The chips of an optical plug heat their circuit board, and a metal post on each side of the optics should draw that heat to the housing. This part bridges the gap between board and post.

- Gap: 0.7 mm when closed, within 0.06 mm at the post.
- Post face, with x from the plug's tip and y from its middle: x = 17.5 to 30 mm, from y = 4.9 mm outward.
- Neighbours: the optics' side at y = 4.5, the board's edge at y = 7.6, and a locating pin 2 mm across at x = 17.5, y = 7.6.
- Heat: up to 0.7 W each.
- The board's ground must stay insulated from the housing.
- It sticks to the post until the plug is closed, and presses only gently on the board.
- Two a plug, 400,000 a year.

A gap that varies, with insulation and low pressure, calls for a soft filled silicone. I take a grade of 8 W/mK and cut it from sheet with a steel-rule die, whose corners are rounded by 0.5 mm.

The sheet is 1 mm thick, so closing the plug squeezes it by 0.3 mm. An error of 0.06 mm in the post then changes the squeeze but never opens the joint.

The pad is 10 x 2.4 mm. Pressed, it swells by about 0.4 mm a side, which just uses up the space to the optics, so a wider one would push on them. Its length ends short of the locating pin.

The resistance is 0.0007 / (8 x 24e-6) = 3.6 K/W. At 0.7 W that costs 2.6 °C, before contact losses. The pad's own tack holds it on the post during assembly.

CAD program (CadQuery, mm):

```python
"""Thermal pad. Drawn free, about the middle of its underside."""

import cadquery as cq

pad_size = (10, 2.4, 1)
pad_r = 0.5

result = (
    cq.Workplane("XY")
    .box(*pad_size, centered=(True, True, False))
    .edges("|Z")
    .fillet(pad_r)
)
```
